- Carries a drone's 4.7 kg battery, 163 × 224 mm, above a plastic tank.
- Datum: the battery's centre, seen from above; y rearward.
- Four M4 screws, each with a 12 mm washer under its head, go through the side guides' feet and this plate into the tank at (±94, ±100), on 3 mm spacers. The moulded tank's threads stray by up to 1.5 mm from each other.
- Two foam pads, 12 × 200 mm, lie at x ±72 under the battery.
- Two straps, 25 mm wide, go round battery and plate at y −30 and 58.
- Side guides have 4 mm pegs at (±94, ±62).
- The tank's well is 212 mm wide; its front wall is at y −124, and its rear is open.
- Load: 92 N at a 2 g landing. Wet, with pesticide.

This is a flat job, so it is cut from 2 mm 6061 sheet with no bends. At 204 × 236 mm it drops into the well with 4 mm at each side.

The pads put the load 22 mm inside the screw lines, so the middle bends with 46 N × 22 mm = 1.0 N m. The two end bands, each 14 mm wide, could take that alone at 54 MPa, so the rest can be opened up. Twelve slots of 60 × 24 mm take out about 85 g there and let water through. They end at x 66, where the pads begin.

Each side strip has about 32 mm of width left beside a strap slot, and 28 mm where a peg hole lies beside the rear one. Half the landing load, spread over the 200 mm between screws, gives 1.15 N m at most; even on 28 mm that is 62 MPa, far below yield.

The strap slots are 31 × 4 mm at x ±82.5, just outside the battery, so the webbing pulls straight down. The screw holes are 7 mm for M4, which absorbs the tank's scatter; the peg holes are 4.3 mm and locate the guides.

CAD program (CadQuery, mm):

```python
"""Battery plate. The battery's centre is at y = BATTERY_Y, 8 mm in front of the origin; the plate's underside is on z = 0."""

import cadquery as cq

SHEET = 2
BATTERY = (163, 224, 90)
BATTERY_Y = -8
TRAY = (204, 236)
TRAY_SCREWS = [(x, BATTERY_Y + y) for x in (-94, 94) for y in (-100, 100)]
TRAY_HOLE = 7
GUIDE_PEGS = (-70, 54)
PEG_D = 4
STRAPS_Y = (-38, 50)
STRAP_W = 25


def make_battery_plate():
    return (
        cq.Workplane("XY", origin=(0, BATTERY_Y, 0))
        .box(*TRAY, SHEET, centered=(True, True, False))
        .edges("|Z")
        .fillet(8)
        .faces(">Z")
        .workplane(origin=(0, BATTERY_Y, 0))
        .rarray(36, 74, 4, 3)
        .slot2D(60, 24, 90)
        .cutThruAll()
        .faces(">Z")
        .workplane(origin=(0, 0, 0))
        .pushPoints([(s * (BATTERY[0] / 2 + 1), y) for s in (-1, 1) for y in STRAPS_Y])
        .slot2D(STRAP_W + 6, 4, 90)
        .cutThruAll()
        .pushPoints(TRAY_SCREWS)
        .hole(TRAY_HOLE)
        .pushPoints([(s * TRAY_SCREWS[-1][0], y) for s in (-1, 1) for y in GUIDE_PEGS])
        .hole(PEG_D + 0.3)
    )


result = make_battery_plate()
```
